The lower half of a robot mop's removable container holds water and a pump. A dust box closes it permanently at z = 44.

- Datum: robot's centre on the floor; x forward, y left.
- Bay: ledge at z = 17.9, front wall x = −69.3, sides y = ±112.7, corners cut from (−69.3, ±90.3) to (−90.7, ±112.7). The body's radius behind is 167.5; only a handhold may stand proud. Outside radius 163.2 the rear wall must run on round the rim, to the body's edges at ±128.6° from forward.
- At least 0.25 litres of water.
- A dry space for the pump, 13 × 32 mm, and a 14 × 6 mm contact block in the front wall at y = −62, z = 32.
- The pump draws through a 4 mm silicone tube and feeds outlets at x = −78.5, y = ±18 and ±54. It stands on a separate cover, which is welded over the outlets' gutter at z = 23.2 and keeps their water out of its room.
- Mop below: hooks at (−81, ±84) grip edges at y = ±84.2, z = 20.2. A 6 × 3 mm magnet faces down at (−135, 0), z = 18.
- Pulled out by hand. 60,000 a year.

Water, pump and mop hooks all need the same floor, so the main choice is how to divide it. A partition at x = −89 keeps the water behind it: 13,400 mm² × 23.8 mm gives 0.32 litres, less bosses. The pump sits dry in front. Side walls at y = ±79.5 close off the two hook slots, so no hole for the mop opens into the pump's room.

Outer walls and floor are moulded in 2.2 mm dark grey ABS, which welds to a dust box of the same plastic.

A 3.6 mm hole in the partition squeezes the 4 mm tube watertight. The tube ends in a socket 1.2 mm above the floor, whose 1 mm slit strains the water. A gutter 3 mm high links the four 1.2 mm outlets. A boss over the magnet's seat keeps the floor closed there.

Thin wings carry the rear wall on to the body's edges. One slide forms the contact window and tube hole, another the finger grip at the rear.

The part in FreeCAD (millimetres):

```python
"""Water tank."""

import math
import FreeCAD as App
import Part
from FreeCAD import Vector

DRAFT, RIB_DRAFT = 1, 0.7  # degrees: usual, and on tall thin walls
BIN_WALL = 2.2
BOND = 0.14  # the play of a bearing, magnet or sensor in the moulded seat that it is glued in
R = 167.5
SKIRT = 18
OPENING_ANGLE = 128.2
BAY_X = -70
BAY_CORNER = (-91, 90)
BAY_Y = 112
CONTACT_Y, CONTACT_Z, CONTACT = -62, 32, (14, 6)
TANK_R = 166.5
TANK_TOP = 44
GRIP_ARC = 171, 189  # for finger and thumb
DRY_X = -88
DRY_Y = 78.5
OUTLET_X = -78.5
OUTLETS_Y = (-54, -18, 18, 54)
PICKUP, PICKUP_GAP = (-101, CONTACT_Y), 1.2
MOP_HOOK = (-81, 84)
MOP_MAGNET = (-135, 0)


def polar(r, angle, z=0):
    return Vector(r * math.cos(math.radians(angle)), r * math.sin(math.radians(angle)), z)


def spread(height, angle=RIB_DRAFT):
    """What the draft adds or takes over a height."""
    return height * math.tan(math.radians(angle))


def mirrored(points):
    """The points on the other side of the x axis, still anticlockwise."""
    return [Vector(p.x, -p.y, 0) for p in reversed(points)]


def inset(points, by):
    """A convex anticlockwise polygon with its sides moved inward."""
    normals = []
    for a, b in zip(points, points[1:] + points[:1]):
        normals.append(Vector(a.y - b.y, b.x - a.x, 0).normalize())
    return [p + (m + n) * (by / (1 + m.dot(n))) for p, m, n in zip(points, normals[-1:] + normals[:-1], normals)]


def prism(points, z0, z1, taper):
    """A polygon extruded from z0 to z1, narrowing on its way by the draft angle."""
    wires = []
    for z, by in ((z0, 0), (z1, spread(abs(z1 - z0), taper))):
        corners = [p + Vector(0, 0, z) for p in inset(points, by)]
        wires.append(Part.makePolygon(corners + corners[:1]))
    return Part.makeLoft(wires, True, True)


def rounded_box(x0, x1, y0, y1, z0, z1, r, axis=Vector(0, 0, 1)):
    """A box with its edges along an axis rounded."""
    box = Part.makeBox(x1 - x0, y1 - y0, z1 - z0, Vector(x0, y0, z0))
    return box.makeFillet(r, [e for e in box.Edges if abs(e.tangentAt(e.FirstParameter).dot(axis)) > 0.9])


def turned(*profile, at=(0, 0), arc=(0, 360)):
    """A profile of (radius, z) revolved about an upright axis."""
    points = [polar(r, arc[0], z) for r, z in profile]
    solid = Part.Face(Part.makePolygon(points + points[:1])).revolve(Vector(0, 0, 0), Vector(0, 0, 1), arc[1] - arc[0])
    return solid.translated(Vector(at[0], at[1], 0))


def post(d, place, root, tip):
    """A boss that is d across at its tip."""
    return Part.makeCone(d / 2 + spread(tip - root), d / 2, tip - root, Vector(place[0], place[1], root))


def seat(d, place, mouth, end):
    """A seat for a magnet or tube: straight over all but 0.5 mm, and opening toward its mouth."""
    land = mouth + math.copysign(0.5, end - mouth)
    return turned((0, mouth), (d / 2 + 0.3, mouth), (d / 2, land), (d / 2, end), (0, end), at=place)


def bay_outline():
    """The container's plan, open to the rear."""
    half = [Vector(BAY_X, BAY_CORNER[1], 0), Vector(BAY_CORNER[0], BAY_Y, 0), Vector(-2 * R, BAY_Y, 0)]
    return half + mirrored(half)


def contact_window(start=BAY_X - 4, end=BAY_X + 4):
    length, width = CONTACT
    return rounded_box(start, end, CONTACT_Y - length / 2, CONTACT_Y + length / 2,
                       CONTACT_Z - width / 2, CONTACT_Z + width / 2, 1, Vector(1, 0, 0))


def wings(r):
    """They carry the container's wall on round the rim, to the body's edges."""
    height = TANK_TOP - SKIRT
    inside = Part.makeCone(r - 2.1 + spread(height), r - 2.1, height, Vector(0, 0, SKIRT))
    solids = []
    for a0, a1 in ((OPENING_ANGLE + 0.6, OPENING_ANGLE + 12), (348 - OPENING_ANGLE, 359.4 - OPENING_ANGLE)):
        points = [polar(150, a0), polar(180, a0), polar(180, a1), polar(150, a1)]
        solids.append(prism(points, TANK_TOP, SKIRT, RIB_DRAFT).cut(inside))
    return solids


TANK_FLOOR = SKIRT + BIN_WALL
BIN_CORNER = 1.5  # the radius of upright inside corners at the rim; the draft takes 0.3 off it at the floor
GUTTER = OUTLET_X - 2.2, OUTLET_X + 2.2, OUTLETS_Y[0] - 2.5, OUTLETS_Y[-1] + 2.5
GUTTER_TOP = TANK_FLOOR + 3
TUBE_SEAT = 3.6  # squeezes the 4 mm tube watertight
CORNER_REACH = TANK_R - BIN_WALL - BIN_CORNER  # from the tank's axis to the centres of the rear corners


def tube_pin():
    """The core pin that reaches through the window of the contacts to form the suction tube's seat in the partition."""
    x, way = DRY_X + 1, Vector(1, 0, 0)
    return [
        Part.makeCylinder(TUBE_SEAT / 2, 4, Vector(DRY_X - 3, CONTACT_Y, CONTACT_Z), way),
        Part.makeCone(2.3, 2.3 + spread(BAY_X - x, DRAFT), BAY_X - x, Vector(x, CONTACT_Y, CONTACT_Z), way),
    ]


def room_outline(centres, r, z):
    """A room's outline at z, from the centres of its corners and their radius."""
    sides = []
    for a, b in zip(centres, centres[1:] + centres[:1]):
        rear = min(a.Length, b.Length) > CORNER_REACH - 0.01
        if rear:
            sides.append((a * (1 + r / CORNER_REACH), b * (1 + r / CORNER_REACH), rear))
        else:
            out = Vector(b.y - a.y, a.x - b.x, 0).normalize() * r
            sides.append((a + out, b + out, rear))
    up = Vector(0, 0, z)
    edges = []
    for (a, b, rear), following, centre in zip(sides, sides[1:] + sides[:1], centres[1:] + centres[:1]):
        if rear:
            edges.append(Part.Arc(a + up, Vector(-CORNER_REACH - r, 0, z), b + up).toShape())
        else:
            edges.append(Part.LineSegment(a + up, b + up).toShape())
        c = following[0]
        middle = centre + (b + c - centre * 2).normalize() * r
        edges.append(Part.Arc(b + up, middle + up, c + up).toShape())
    return Part.Wire(edges)


def tub(points):
    """A room whose floor meets its walls in a radius."""
    centres = []
    for p in inset(points, BIN_CORNER):
        centres.append(Vector(max(p.x, -math.sqrt(CORNER_REACH ** 2 - p.y ** 2)), p.y, 0))
    rim = room_outline(centres, BIN_CORNER, TANK_TOP)
    floor = room_outline(centres, BIN_CORNER - spread(TANK_TOP - TANK_FLOOR), TANK_FLOOR)
    solid = Part.makeLoft([rim, floor], True, True)
    return solid.makeFillet(BIN_WALL / 2, [e for e in solid.Edges if e.BoundBox.ZMax < TANK_FLOOR + 0.1])


def tank_rooms():
    """The water's room, the pump's dry room ahead of a partition, and beside that the two rooms over the slots of the mop's hooks."""
    slant = BIN_WALL * math.tan(math.radians(22.5))
    front = Vector(BAY_X - BIN_WALL, BAY_CORNER[1] - slant, 0)
    side = Vector(BAY_CORNER[0] - slant, BAY_Y - BIN_WALL, 0)

    def on_slant(x):
        return Vector(x, front.y + (side.y - front.y) * (x - front.x) / (side.x - front.x), 0)

    water = [on_slant(DRY_X - 1.8), side, Vector(-2 * R, side.y, 0)]
    x = DRY_X - 0.3
    dry = [Vector(front.x, DRY_Y + 0.3, 0), Vector(x, DRY_Y + 0.3, 0)]
    hook = [Vector(x, DRY_Y + 1.7, 0), Vector(front.x, DRY_Y + 1.7, 0), front, on_slant(x)]
    return [tub(points) for points in (water + mirrored(water), dry + mirrored(dry), hook, mirrored(hook))]


height = TANK_TOP - SKIRT
plan = prism(bay_outline(), TANK_TOP, SKIRT, RIB_DRAFT).multiFuse(wings(TANK_R))
tank = Part.makeCone(TANK_R - spread(height), TANK_R, height, Vector(0, 0, SKIRT)).common(plan).removeSplitter()
tank = tank.cut(turned((TANK_R - 0.9, SKIRT), (R, SKIRT), (R, SKIRT + 2), (TANK_R - 0.85, SKIRT + 2)))  # rebate along the lower edge
tank = tank.fuse(turned((TANK_R - 1, SKIRT), (TANK_R + 1, SKIRT), (TANK_R + 1.2, SKIRT + 2), (TANK_R + 1, SKIRT + 9), (TANK_R - 1, SKIRT + 13), arc=GRIP_ARC)).removeSplitter()  # finger grip

# its rooms, the gutter over the outlets, and the mop's magnet and catches
tank = tank.cut(tank_rooms())
x0, x1, y0, y1 = GUTTER
gutter = rounded_box(x0 - 1.4, x1 + 1.4, y0 - 1.4, y1 + 1.4, TANK_FLOOR, GUTTER_TOP, 2.9)
gutter = gutter.cut(rounded_box(x0, x1, y0, y1, TANK_FLOOR, GUTTER_TOP, 1.5))
tank = tank.multiFuse([gutter, post(9.4, MOP_MAGNET, TANK_FLOOR, SKIRT + 4.8)]).removeSplitter()

# the inside corners in which the gutter and the magnet's boss meet the floor
roots = []
for e in tank.Edges:
    c = e.CenterOfMass
    if e.BoundBox.ZLength < 0.01 and abs(c.z - TANK_FLOOR) < 0.001:
        by_gutter = abs(c.x - OUTLET_X) < 3.7 and abs(c.y) < y1 + 1.5
        by_magnet = math.hypot(c.x - MOP_MAGNET[0], c.y - MOP_MAGNET[1]) < 5
        if by_gutter or by_magnet:
            roots.append(e)
tank = tank.makeFillet(0.7, roots)
tank = tank.cut(tube_pin() + [contact_window(), seat(6 + BOND, MOP_MAGNET, SKIRT, SKIRT + 3)])

# a socket holds the suction tube's end down; its slit is the strainer
socket = TANK_FLOOR + 4.2
x, y = PICKUP
tank = tank.fuse(post(7, PICKUP, TANK_FLOOR, socket)).removeSplitter()
slit = [Vector(x - 4.5, y - 0.5, 0), Vector(x + 4.5, y - 0.5, 0), Vector(x + 4.5, y + 0.5, 0), Vector(x - 4.5, y + 0.5, 0)]
tank = tank.cut([
    seat(TUBE_SEAT, PICKUP, socket, TANK_FLOOR + PICKUP_GAP),
    Part.makeCylinder(1.2, socket - TANK_FLOOR, Vector(x, y, TANK_FLOOR)),
    prism(slit, TANK_FLOOR, socket, -RIB_DRAFT),
]).removeSplitter()

depth = TANK_FLOOR + 1 - SKIRT
outlets = [Part.makeCylinder(0.6, depth, Vector(OUTLET_X, y, SKIRT)) for y in OUTLETS_Y]
hooks = [Part.makeBox(8.6, 2.8, depth, Vector(MOP_HOOK[0] - 4.3, y, SKIRT)) for y in (MOP_HOOK[1] - 2.6, -MOP_HOOK[1] - 0.2)]
tank = tank.cut(outlets + hooks)

result = tank.removeSplitter()
Part.show(result)
```
